A rocker in the tilting linkage of a glass lifter swings on this pin, which is held in two 15 mm plates with Ø30 bores and inner faces 130 mm apart. The rocker's hub is 128 mm long, sits centrally between them and turns on two Ø30 bushes, each 30 mm long and flush with the hub's ends. With the rated sheet and the head folded right back, the rocker loads the pin with 77 kN across its axis; the pin must come out from one side for service, resist rain, and is needed 150 times a year.

Each bush passes on 38.5 kN at its centre, 23.5 mm from the middle of the plate beside it. On a Ø30 pin that gives 38,500 × 23.5 / 2,651 = 340 MPa in bending. Structural steel would be at its yield point, so the pin is turned from 42CrMo4, hardened and tempered.

The shank is 29.95 mm, for a sliding fit in plates and bushes. It is 160 mm long, exactly across both plates. A Ø42 head, 6 mm thick, stops it on one side. The other end has an M10 thread, 22 mm deep, for a screwed-on retaining disc. Taking off that disc lets the pin be driven out toward the head, and a 1 mm chamfer helps it back in.

Zinc plating keeps off rust. The pin is baked afterwards, since plating can make hardened steel brittle.

CAD program (build123d, mm):

```python
"""Rocker pin."""

import math
from build123d import *

PIN_PLAY = 0.05
PIN_HEAD_T = 6
PIN_THREAD = 10
PIN_THREAD_L = 22
NOSE_IN = 65
NOSE_T = 15
NOSE_OUT = NOSE_IN + NOSE_T
X, Y, Z = Vector(1, 0, 0), Vector(0, 1, 0), Vector(0, 0, 1)
UP = (Align.CENTER, Align.CENTER, Align.MIN)
CUT = Mode.SUBTRACT


def sin(degrees):
    return math.sin(math.radians(degrees))


def tan(degrees):
    return math.tan(math.radians(degrees))


def outline(*corners):
    """A face through corners (x, y); a third number rounds that corner."""
    points, edges, ends = [Vector(c[0], c[1]) for c in corners], [], []
    for k, (corner, p) in enumerate(zip(corners, points)):
        a, b = (points[k - 1] - p).normalized(), (points[(k + 1) % len(points)] - p).normalized()
        r, half = corner[2] if len(corner) > 2 else 0, a.get_angle(b) / 2
        ends.append((p + a * (r / tan(half)), p + (a + b).normalized() * (r / sin(half) - r), p + b * (r / tan(half))) if r else (p, None, p))
    for k, (first, middle, last) in enumerate(ends):
        if middle:
            edges.append(Edge.make_three_point_arc(first, middle, last))
        if (ends[(k + 1) % len(ends)][0] - last).length > 1e-4:
            edges.append(Edge.make_line(last, ends[(k + 1) % len(ends)][0]))
    face = Face(Wire(edges))
    return face if face.normal_at().Z > 0 else -face


def drill(d, points, way, depth):
    """Holes that start at points and run along way."""
    with Locations(*[aim(p, way) for p in points]):
        Cylinder(d / 2, depth, align=UP, mode=CUT)


def lathe(*profile):
    """Revolves corners (r, z) about z."""
    with BuildSketch(Plane.XZ, mode=Mode.PRIVATE) as half:
        add(outline(*profile))
    revolve(half.sketch, Axis.Z)


def aim(point, way, x=None):
    """A place at point with its z along way."""
    way = Vector(way).normalized()
    return Plane(point, x or (X - way * way.X if abs(way.X) < 0.9 else Y), way).location


d = 30
length = 2 * NOSE_OUT

r = (d - PIN_PLAY) / 2
with BuildPart() as body:
    lathe((0, -length), (r - 1, -length), (r, -length + 1), (r, 0), (d / 2 + 6, 0), (d / 2 + 6, PIN_HEAD_T - 1), (d / 2 + 5, PIN_HEAD_T), (0, PIN_HEAD_T))
    drill(PIN_THREAD, [(0, 0, -length)], Z, PIN_THREAD_L)

result = body.part
```
